Design the left leg, seen from the end, of a wooden stool with four leaning legs. The datum is the centre of its sole, on the floor.

- At the seat's top, 450 mm up, the leg's axis has moved 91.6 mm inward along the stool and 56.4 mm inward across it.
- It passes a batten (underside 414 mm up) and the seat, in a bore of 22 mm for the first 12 mm along the axis, then 20 mm, with a 118° step.
- A wedge 16 mm long, 2.2 mm thick at the tip and 3 mm at the seat's top, will spread its end along the seat's grain, which runs lengthwise.
- A level stretcher comes in crosswise, 150 mm up. Its round end is 14.9 mm across and stops 10 mm past the leg's axis.
- A pin slanting down from the inner lengthwise side locks that end: 5 mm shank, 10 mm head, 48° to the leg's axis. Measured along the pin, the head ends 12 mm short of that axis and the shank 14 mm past it.
- Worst load: 930 N, with 54 N m of bending where the leg enters the batten.
- Bare floors, damp mopping.
- 6,000 a year.

Bending where the leg enters the batten governs. A 21.9 mm neck in oak sees 54 N m / 1,031 mm³ = 52 MPa, against about 90 MPa at breaking. The neck starts 3 mm below the batten and runs into the bore, so its step to 19.9 mm lies past the worst bending and also stops the leg from rising.

Lower down the leg needs thickness for the stretcher. It swells to 34.6 mm near 200 mm and is still about 34 mm at the socket. The socket is 15 mm across and ends 11 mm past the axis, which leaves 1 mm for glue and 4 to 6 mm of wood behind.

Body and tenon are turned in one go on a CNC lathe, so they share an axis. A 2.4 mm kerf, 20 mm deep, is sawn crosswise; the wedge forces it open. The foot tapers to 25 mm, with a chamfered sole cut parallel to the seat. The pin hole is drilled through leg and stretcher together, and the top is cut flush after gluing.

The model, in CadQuery:

```python
"""Left leg, as wedged and trimmed.

The origin is the centre of the sole. Z runs up the leg's own axis, not plumb, and X points toward the stool's near end.
"""

from math import cos, radians, tan
import cadquery as cq

HEIGHT = 450
GLUE_PLAY = 0.1  # comes off every tenon and pin
TENON_LEAD = 1  # chamfer on the end of every tenon and pin
TRIM = 5  # leg tenons, wedges and pins are made so much too long, and cut flush in the glued stool
DRILL_POINT = 118  # the shoulders of legs and pins match the step drills
SEAT_T = 16
BATTEN_T = 20
RAKE, SPLAY = 11.5, 7  # lean along and across the seat
FOOT_D, SOLE_D, NECK_D, TENON_D = 25, 22, 22, 20
SWELL_D, SWELL_AT, SWELL_R = 36.5, 200, 2000  # where the two tapers would meet, and their blend
NECK_IN, NECK_OUT = 12, 3  # the neck is housed in the batten, so the shoulder lies past the greatest bending
WEDGE_HEAD = 3
WEDGE_L, WEDGE_TIP = 16, 2.2
KERF_W, KERF_DEPTH = 2.4, 20  # sawn straight: the wedge forces it 0.6 wider, and the tenon 0.5 tight in its socket
STRETCHER_Z = 150
SIDE_SOCKET_D = 15
SIDE_PAST_AXIS = 10
GLUE_ROOM = 1  # behind the stretcher's tenon, so that the seat's sockets alone space the legs
PIN_HEAD_D = 10
PIN_D, PIN_SLANT = 5, 48  # the shank, and its angle to the leg's axis
PIN_STEP, PIN_IN = 12, 14  # the head ends so far short of the leg's axis, and the shank so far beyond
SEAT_Z = HEIGHT - SEAT_T
BATTEN_Z = SEAT_Z - BATTEN_T
WEDGE_TAPER = (WEDGE_HEAD - WEDGE_TIP) / 2 / WEDGE_L  # of each face
RISE = cos(radians(RAKE)) * cos(radians(SPLAY))  # height gained by each mm of leg
LEG_L, BATTEN_AT, SOCKET_AT = HEIGHT / RISE, BATTEN_Z / RISE, STRETCHER_Z / RISE
SHOULDER_AT = BATTEN_AT + NECK_IN
PIN_IN_LEG = cq.Location((0, 0, SOCKET_AT), (0, 1, 0), -PIN_SLANT)
RAKED = cq.Location((0, 0, 0), (0, 1, 0), -RAKE)  # the lean of the end frame at +X
LEFT = -1  # of the two legs of an end frame, seen from that end


def lean(hand):
    """Turns a leg from upright to the way it stands at the stool's +X end."""
    return RAKED * cq.Location((0, 0, 0), (1, 0, 0), hand * SPLAY)


def step_length(wide, narrow):
    return (wide - narrow) / 2 / tan(radians(DRILL_POINT / 2))


def leg_stations():
    """(diameter, z) along a leg as turned: foot, swell, neck, shoulder, tenon and lead-in."""
    neck, tenon, end = NECK_D - GLUE_PLAY, TENON_D - GLUE_PLAY, LEG_L + TRIM
    foot = FOOT_D - (SWELL_D - FOOT_D) * TRIM / SWELL_AT
    return [(foot, -TRIM), (SWELL_D, SWELL_AT), (neck, BATTEN_AT - NECK_OUT), (neck, SHOULDER_AT),
            (tenon, SHOULDER_AT + step_length(neck, tenon)), (tenon, end - TENON_LEAD), (tenon - 2 * TENON_LEAD, end)]


def pin_stations(play):
    """(diameter, z) along a cross pin or its hole: shank, step and head."""
    shank, head = PIN_D - play, PIN_HEAD_D - play
    return [(shank, -PIN_IN), (shank, PIN_STEP - step_length(head, shank)), (head, PIN_STEP), (head, SWELL_D)]


def spindle(stations, swell_r=0):
    """A turning about Z through the stations; swell_r blends the widest one."""
    start = (0, stations[0][1])
    points = [start, *[(d / 2, z) for d, z in stations], (0, stations[-1][1]), start]
    profile = cq.Sketch().polygon(points)
    if swell_r:
        profile = profile.vertices(">X").fillet(swell_r).reset()
    return cq.Workplane("XZ").placeSketch(profile).revolve(360, (0, 0, 0), (0, 1, 0))


def wedge_outline():
    """The two sloping faces, with the seat's top at 0."""
    tip, head = WEDGE_TIP / 2, WEDGE_HEAD / 2 + WEDGE_TAPER * TRIM
    return [(-head, TRIM), (-tip, -WEDGE_L), (tip, -WEDGE_L), (head, TRIM)]


hand = LEFT

level, pin_hole = lean(hand).inverse, spindle(pin_stations(0))

# sole and its chamfer, and the top cut flush with the seat
standing_room = cq.Solid.makeCone(SOLE_D / 2, SOLE_D / 2 + HEIGHT, HEIGHT).moved(level)

# kerf, forced open by the wedge
kerf_at = cq.Location((0, 0, LEG_L)) * level * RAKED * cq.Location((0, 0, 0), (1, 0, 0), 90)
kerf = (
    cq.Workplane(cq.Plane(kerf_at))
    .rect(KERF_W, 2 * KERF_DEPTH)
    .extrude(TENON_D, both=True)
    .polyline(wedge_outline())
    .close()
    .extrude(TENON_D, both=True)
)

socket_at = cq.Location((0, 0, SOCKET_AT)) * level * cq.Location((0, 0, 0), (1, 0, 0), hand * 90)
socket = (
    cq.Workplane(cq.Plane(socket_at))
    .workplane(offset=-SIDE_PAST_AXIS - GLUE_ROOM)
    .circle(SIDE_SOCKET_D / 2)
    .extrude(SWELL_D)
)

result = (
    spindle(leg_stations(), SWELL_R)
    .intersect(cq.Workplane(obj=standing_room))
    .cut(kerf)
    .cut(socket)
    .cut(cq.Workplane(obj=pin_hole.val().moved(PIN_IN_LEG)))
)
```
